Idle MPO ports need a cover that fingers can pull out with less than 10 N. From the mouth, z outward and x towards the key, the port has a round-ended pocket 8 (x) by 12.65 mm and 1.8 deep, in its floor a 2.6 mm wide key slot reaching x = 3.3 and a channel that narrows with 0.5° of draft to 5.05 (x) by 9.7 mm at z = -10.1, and notches 2.6 mm wide and 2.1 deep at the middle of the narrow sides; two latch hooks leave 8.7 mm between them in y, with sloped backs from z = -1.65 to -1.95 and 9.6 mm free behind. The port's body is 9.45 x 12.95 mm, its neighbours lie 14 mm away in x and 16 in y, a second cover comes from the far end to the middle at z = -10.1, and 12.5 mm is free outside. The yearly number is 480,000, for indoor racks.

The port's own hooks can hold the cover. The nose has a ridge 9.54 mm across that passes them and ends in a 0.5 mm ramp, so a straight pull spreads them again. I expect 6 to 9 N, to be tested.

The nose is 9 mm long, which leaves 1.1 mm to the middle of the adapter. It is 0.1 mm narrower than the channel, and four small nibs, about 0.03 mm tight, take up the play. A key fills the key slot against dust, and tongues 2.4 mm wide lie in the mouth's notches.

Outside, an 8 x 12.7 mm cover narrows to a waist and ends in a 4 x 10 mm grip, 11.2 mm from the mouth, with 10 mm between columns for fingers. It is moulded in PP, parted along its axis. A side core hollows the nose and neck 13 mm deep, which keeps the walls even and lets the nibs' walls give. PP turns brittle in deep cold.

The part in FreeCAD (millimetres):

```python
"""Dust cap."""

import math

import FreeCAD as App
import Part
from FreeCAD import Vector

DRAFT = 0.5
MOUTH = 10.1
NOTCH_ARCH = 0.3
CHANNEL_W = 5.05
KEY_W = 2.6
KEY_REACH = 3.3
HOOK_GAP, CATCH = 8.7, 8.3  # hooks catch the connector's 9.54 ridge
HOOK_BACK = 0.3
COVER_W, COVER_H, COVER_T, EDGE_R = 8, 12.7, 2, 0.3
WAIST_W, WAIST_H, WAIST_Z, WAIST_FLARE = 1.9, 8.3, 7.8, 1
GRIP_W, GRIP_H, GRIP_T, GRIP_R, CAP_L = 4, 10, 1.2, 0.4, 11.2
TONGUE_W, TONGUE_T, TONGUE_L, TONGUE_Y = 2.4, 0.4, 1, 6.1
CAP_PLAY, NOSE_L, NOSE_TIP_D, NOSE_LEAD = 0.1, 9, 8.5, 1  # a long nose jams in the channel when the grip is knocked
RIDGE_D, RIDGE_RAMP = 9.54, 0.5  # the hooks hold the cap by this ridge
NIB_W, NIB_L, NIB_H, NIB_SLOPE, NIB_PITCH = 0.7, 1.6, 0.1, 60, 3.6  # four nibs, 0.03 tight in the channel
HOLLOW_W, HOLLOW_H, HOLLOW_R, HOLLOW_DEPTH, HOLLOW_TAPER = 3.2, 6.2, 1.2, 13, 3.5


def arch(width, top, bottom, y=0):
    """An upright outline with an arched lower end."""
    x, spring = width / 2, bottom + NOTCH_ARCH
    left, right = Vector(-x, y, spring), Vector(x, y, spring)
    sides = Part.makePolygon([left, Vector(-x, y, top), Vector(x, y, top), right])
    end = Part.Arc(right, Vector(0, y, bottom), left).toShape()
    return Part.Face(Part.Wire(sides.Edges + [end]))


def waisted(cover, waist, y=0, inset=0):
    """The cap's cover and neck, seen from one side."""
    x, z = (waist + WAIST_FLARE) / 2, CAP_L - GRIP_T / 2
    middle, top = Vector(waist / 2, y, WAIST_Z), Vector(x, y, z)
    flank = Part.Arc(Vector(cover / 2, y, COVER_T), middle, top).toShape().Curve
    centre, radius = flank.Center, flank.Radius
    grow = (radius + inset) / radius

    # rounded shoulder between the cover's side and the flank
    round_r = 2 * EDGE_R
    shoulder_x = cover / 2 - round_r
    drop = math.sqrt((radius + round_r) ** 2 - (centre.x - shoulder_x) ** 2)
    shoulder = Vector(shoulder_x, y, centre.z - drop)
    out = Vector(1, 0, 0)
    to_flank = (centre - shoulder).normalize()
    between = (out + to_flank).normalize()
    r = round_r - inset

    p = [
        Vector(cover / 2 - inset, y, inset),
        shoulder + out * r,
        shoulder + between * r,
        shoulder + to_flank * r,
        centre + (middle - centre) * grow,
        centre + (top - centre) * grow,
    ]
    p += [Vector(-v.x, v.y, v.z) for v in reversed(p)]
    outline = [
        Part.LineSegment(p[0], p[1]),
        Part.Arc(p[1], p[2], p[3]),
        Part.Arc(p[3], p[4], p[5]),
        Part.LineSegment(p[5], p[6]),
        Part.Arc(p[6], p[7], p[8]),
        Part.Arc(p[8], p[9], p[10]),
        Part.LineSegment(p[10], p[11]),
        Part.LineSegment(p[11], p[0]),
    ]
    return Part.Wire([curve.toShape() for curve in outline])


def hollow_outline(z, inset=0):
    """A rounded rectangle."""
    x, y = HOLLOW_W / 2 - HOLLOW_R, HOLLOW_H / 2 - HOLLOW_R
    corners = [
        Part.makeCircle(HOLLOW_R - inset, Vector(cx, cy, z), Vector(0, 0, 1), start, start + 90)
        for cx, cy, start in ((x, y, 0), (-x, y, 90), (-x, -y, 180), (x, -y, 270))
    ]
    edges = []
    for corner, following in zip(corners, corners[1:] + corners[:1]):
        a = corner.valueAt(corner.LastParameter)
        b = following.valueAt(following.FirstParameter)
        edges += [corner, Part.makeLine(a, b)]
    return Part.Wire(edges)


def cap_hollow():
    inset = HOLLOW_DEPTH * math.tan(math.radians(HOLLOW_TAPER))
    return Part.makeLoft(
        [hollow_outline(-NOSE_L), hollow_outline(HOLLOW_DEPTH - NOSE_L, inset)], True, True
    )


def nib_outline(x, y, z, inset=0):
    w, h = NIB_W / 2 - inset, NIB_L / 2 - inset
    return Part.makePolygon([
        Vector(x, y - w, z - h),
        Vector(x, y + w, z - h),
        Vector(x, y + w, z + h),
        Vector(x, y - w, z + h),
        Vector(x, y - w, z - h),
    ])


hook = CATCH + HOOK_BACK / 2 - MOUTH

inset = COVER_W * math.tan(math.radians(DRAFT))
cap = Part.makeLoft(
    [
        waisted(COVER_H, WAIST_H, -COVER_W, inset),
        waisted(COVER_H, WAIST_H),
        waisted(COVER_H, WAIST_H, COVER_W, inset),
    ],
    True,
    True,
)
cap.rotate(Vector(0, 0, 0), Vector(0, 0, 1), 90)
side_view = Part.Face(waisted(COVER_W, WAIST_W, -COVER_H))
cap = cap.common(side_view.extrude(Vector(0, 2 * COVER_H, 0))).removeSplitter()
cap = cap.Solids[0]
cap = cap.makeFillet(
    EDGE_R,
    [e for e in cap.Edges if abs(e.CenterOfMass.x) > EDGE_R and e.BoundBox.ZLength > COVER_T],
)

grip = Part.makeBox(GRIP_W, GRIP_H, GRIP_T, Vector(-GRIP_W / 2, -GRIP_H / 2, CAP_L - GRIP_T))
grip = grip.makeFillet(GRIP_R, grip.Edges)

nose = Part.Face(
    Part.makePolygon([
        Vector(0, 0, COVER_T / 2),
        Vector(0, 0, -NOSE_L),
        Vector(NOSE_TIP_D / 2, 0, -NOSE_L),
        Vector(RIDGE_D / 2, 0, NOSE_LEAD - NOSE_L),
        Vector(RIDGE_D / 2, 0, hook - RIDGE_RAMP),
        Vector(HOOK_GAP / 2, 0, hook),
        Vector(HOOK_GAP / 2, 0, COVER_T / 2),
        Vector(0, 0, COVER_T / 2),
    ])
).revolve(Vector(0, 0, 0), Vector(0, 0, 1), 360)
nose_w = CHANNEL_W - CAP_PLAY
nose = nose.common(
    Part.makeBox(nose_w, COVER_H, 2 * NOSE_L, Vector(-nose_w / 2, -COVER_H / 2, -NOSE_L))
)

# key, which shuts the key slot against dust
key = Part.makeBox(
    KEY_REACH - CAP_PLAY / 2,
    KEY_W - CAP_PLAY,
    NOSE_L - NOSE_LEAD + COVER_T / 2,
    Vector(0, -(KEY_W - CAP_PLAY) / 2, NOSE_LEAD - NOSE_L),
)

# nibs on the springy walls of the nose
nibs = []
nib_z = NOSE_LEAD + NIB_L / 2 - NOSE_L
nib_inset = NIB_H * math.tan(math.radians(NIB_SLOPE))
for y in (-NIB_PITCH / 2, NIB_PITCH / 2):
    nib = Part.makeLoft(
        [
            nib_outline(nose_w / 2, y, nib_z),
            nib_outline(nose_w / 2 + NIB_H, y, nib_z, nib_inset),
        ],
        True,
        True,
    )
    nibs += [nib, nib.mirror(Vector(0, 0, 0), Vector(1, 0, 0))]

tongues = []
for side in (1, -1):  # tongues lie in the notches of the mouth
    tongue = arch(TONGUE_W, COVER_T / 2, -TONGUE_L, side * TONGUE_Y + TONGUE_T / 2)
    tongues.append(tongue.extrude(Vector(0, -TONGUE_T, 0)))

cap = cap.multiFuse([grip, nose, key] + nibs + tongues).removeSplitter()

result = cap.cut(cap_hollow()).removeSplitter()
Part.show(result)
```
